- The last gear of a servo: it takes the train's torque and turns the user's horn, 4.6 N m at stall and 2.55 N m in work, over ±90 degrees.
- Datum: its axis, with z 0 at the lower face of the lower bearing; mm.
- Driven by an 11-tooth pinion, module 0.5, shifted +0.35, 11 away, with teeth from z 1.25 to 5.5.
- Lower bearing 6 x 10 x 2.5, on a fixed 6 mm post that ends at z 2.8. Upper bearing, the same size, from z 8.0; an O-ring runs on the shaft above it, up to z 11.25.
- A sensor blade 2.08 thick and 3.6 wide, slit so that it springs, rises from the post to z 5.1.
- A 14.2 wheel turns on the pinion's axis, z 5.5 to 7.7.
- Horn: 25 teeth, 5.9 across, socket 4 deep, tip at z 15.9, M3 screw.
- A 2 x 5 dowel, 6 from the axis, acts as end stop.
- The shop has no hob for the horn's teeth. 3,000 a year.

Wheel, shaft and spline are one piece of 16MnCr5, so no joint has to carry 4.6 N m. It is turned from both ends, and the wheel is hobbed.

The 11 mm centres at module 0.5 give 33 teeth, shifted -0.35. A 4.2 mm face covers 3.95 mm of the pinion. The lower bearing is pressed into the underside, which saves height, and a relief above it clears the post. A 2 x 5 mm slot takes the blade, which is slightly thicker and grips.

The collar is 7 mm across, which clears the neighbouring wheel by 0.4 mm, and stops 0.15 mm below the upper bearing so that the gear floats.

The spline is milled on an indexer, with a 90-degree engraving cutter held square to the shaft. This runs out in under 0.4 mm, and 0.6 mm is allowed; a 20 mm disc cutter would run on for 2.6 mm, through the O-ring's track and into the bearing's journal. With a 5.3 mm root and the M3 hole, stall shears it at about 175 MPa. Hardening stops at the collar, because the spline's 0.12 mm tips would harden right through. The dowel's hole is 2.05 mm, a slip fit for retaining compound.

The model, in CadQuery:

```python
"""Output gear, with z 0 at the lower face of the lower bearing. Names ending in _Z are heights above the servo's base, which lies 26.1 lower."""

import math
import cadquery as cq

EDGE_BREAK = 0.2
LIGHT_PRESS = 0.01
LEAD_IN = 0.3
PRESSURE_ANGLE, BACKLASH = 20, 0.015  # thinned on each gear
OUTPUT_WHEEL = (0.5, 33, -0.35)  # module, teeth, shift
BEARING_BORE = 6
BEARING_D = 10
BEARING_W = 2.5
OUTER_RING_BORE = 8.8
OUTPUT_Z, UPPER_BEARING_Z, TIP_Z, JOURNAL_PLAY, OUTPUT_FLOAT = 26.1, 34.1, 42, 0.01, 0.15
COLLAR_Z = UPPER_BEARING_Z - OUTPUT_FLOAT  # the gear floats between its bearings by more than the 0.1 that the stack can stray
HUB_D, HUB_H, OUTPUT_FACE, COLLAR_D, COLLAR_R, HUB_RELIEF = 12, 1, 4.2, 7, 0.5, 0.5
SPLINE_TEETH, SPLINE_D, SPLINE_ROOT, SPLINE_LAND, SPLINE_L, SPLINE_RUN_OUT, SPLINE_BEVEL = 25, 5.9, 5.3, 0.12, 4.6, 0.6, 0.35  # standard 25T horn spline, for a socket 4 deep
HORN_THREAD, HORN_PITCH, HORN_DEPTH, HORN_DRILLED = 3, 0.5, 5, 6.5  # M3 horn screw; its depths
SLOT_W, SLOT_L, SLOT_DEPTH = 2, 5, 2.4  # takes the sensor's blade
STOP_PIN_R = 6
STOP_PIN_HOLE = 2.05
STOP_PIN_SUNK = 2.3


def level(z):
    return cq.Workplane("XY", origin=(0, 0, z))


def round_edges(part, d, z):
    """The full circles of diameter d at height z."""
    return part.edges("%CIRCLE").filter(
        lambda e: e.IsClosed() and math.isclose(e.radius(), d / 2, abs_tol=1e-4) and math.isclose(e.Center().z, z, abs_tol=1e-4)
    )


def polar(r, angle):
    return r * math.cos(angle), r * math.sin(angle)


def gear_outline(plane, module, teeth, shift, addendum=1):
    """Involute teeth, one of them centred on +X."""
    alpha = math.radians(PRESSURE_ANGLE)
    base = module * teeth / 2 * math.cos(alpha)
    tip = module * (teeth + 2 * (addendum + shift)) / 2
    root = tip - (1.25 + addendum) * module
    start = max(base, root)
    thickness = math.pi / 2 + 2 * shift * math.tan(alpha) - BACKLASH / module

    def half_angle(r):
        pressure = math.acos(min(base / r, 1))
        return thickness / teeth + math.tan(alpha) - alpha - math.tan(pressure) + pressure

    radii = [start + (tip - start) * f for f in (0, 0.15, 0.4, 0.7, 1)]
    foot, pitch = half_angle(start), 2 * math.pi / teeth
    outline = plane.moveTo(*polar(root, -foot))
    for a in (k * pitch for k in range(teeth)):
        rising = [polar(r, a - half_angle(r)) for r in radii]
        falling = [polar(r, a + half_angle(r)) for r in reversed(radii)]
        if root < start:
            outline = outline.lineTo(*rising[0])
        outline = (
            outline.spline(rising[1:], includeCurrent=True)
            .threePointArc(polar(tip, a), falling[0])
            .spline(falling[1:], includeCurrent=True)
        )
        if root < start:
            outline = outline.lineTo(*polar(root, a + foot))
        outline = outline.threePointArc(polar(root, a + pitch / 2), polar(root, a + pitch - foot))
    return outline.close()


def spline_outline(plane):
    pitch, land = 2 * math.pi / SPLINE_TEETH, SPLINE_LAND / SPLINE_D
    tooth = ((SPLINE_D, -land), (SPLINE_D, land), (SPLINE_ROOT, pitch / 2 - land / 2), (SPLINE_ROOT, pitch / 2 + land / 2))
    return plane.polyline([polar(d / 2, k * pitch + a) for k in range(SPLINE_TEETH) for d, a in tooth]).close()


top, collar, face = TIP_Z - OUTPUT_Z, COLLAR_Z - OUTPUT_Z, HUB_H + OUTPUT_FACE
gear = gear_outline(level(HUB_H), *OUTPUT_WHEEL).extrude(OUTPUT_FACE)
for d, height in ((HUB_D, HUB_H), (COLLAR_D, collar), (BEARING_BORE - JOURNAL_PLAY, top - SPLINE_L)):
    gear = gear.union(level(0).circle(d / 2).extrude(height))
gear = round_edges(gear, COLLAR_D, face).fillet(COLLAR_R)
gear = gear.union(spline_outline(level(top - SPLINE_L)).extrude(SPLINE_L))
run_out = cq.Solid.makeCone(
    (BEARING_BORE - JOURNAL_PLAY) / 2, (SPLINE_ROOT - JOURNAL_PLAY) / 2, SPLINE_RUN_OUT, cq.Vector(0, 0, top - SPLINE_L)
)
gear = gear.union(cq.Workplane(obj=run_out))  # the cutter's run-out
bevel = (
    cq.Workplane("XZ")
    .polyline([
        (SPLINE_D / 2 - SPLINE_BEVEL, top),
        (SPLINE_D / 2 + SPLINE_BEVEL, top - 2 * SPLINE_BEVEL),
        (SPLINE_D / 2 + SPLINE_BEVEL, top),
    ])
    .close()
    .revolve(360, (0, 0, 0), (0, 1, 0))
)
gear = gear.cut(bevel)

# underneath: seat of the lower bearing, relief over its inner ring, slot for the sensor's blade
gear = gear.cut(level(0).circle((BEARING_D - LIGHT_PRESS) / 2).extrude(BEARING_W))
gear = gear.cut(level(0).circle(OUTER_RING_BORE / 2).extrude(BEARING_W + HUB_RELIEF))
gear = round_edges(gear, BEARING_D - LIGHT_PRESS, 0).chamfer(LEAD_IN)
gear = gear.cut(level(BEARING_W + HUB_RELIEF).slot2D(SLOT_L, SLOT_W).extrude(SLOT_DEPTH))
slot_mouth = cq.selectors.BoxSelector(
    (-SLOT_L, -SLOT_W, BEARING_W + HUB_RELIEF - 0.01), (SLOT_L, SLOT_W, BEARING_W + HUB_RELIEF + 0.01), boundingbox=True
)
gear = gear.edges(slot_mouth).chamfer(LEAD_IN)

gear = gear.cut(level(face).center(STOP_PIN_R, 0).circle(STOP_PIN_HOLE / 2).extrude(-STOP_PIN_SUNK))
gear = (
    gear.faces(">Z").workplane(origin=(0, 0, top))
    .cskHole(HORN_THREAD, HORN_THREAD + 2 * EDGE_BREAK, 90, HORN_DEPTH)
    .faces(">Z").workplane(origin=(0, 0, top))
    .hole(HORN_THREAD - HORN_PITCH, HORN_DRILLED)
)

result = gear
```
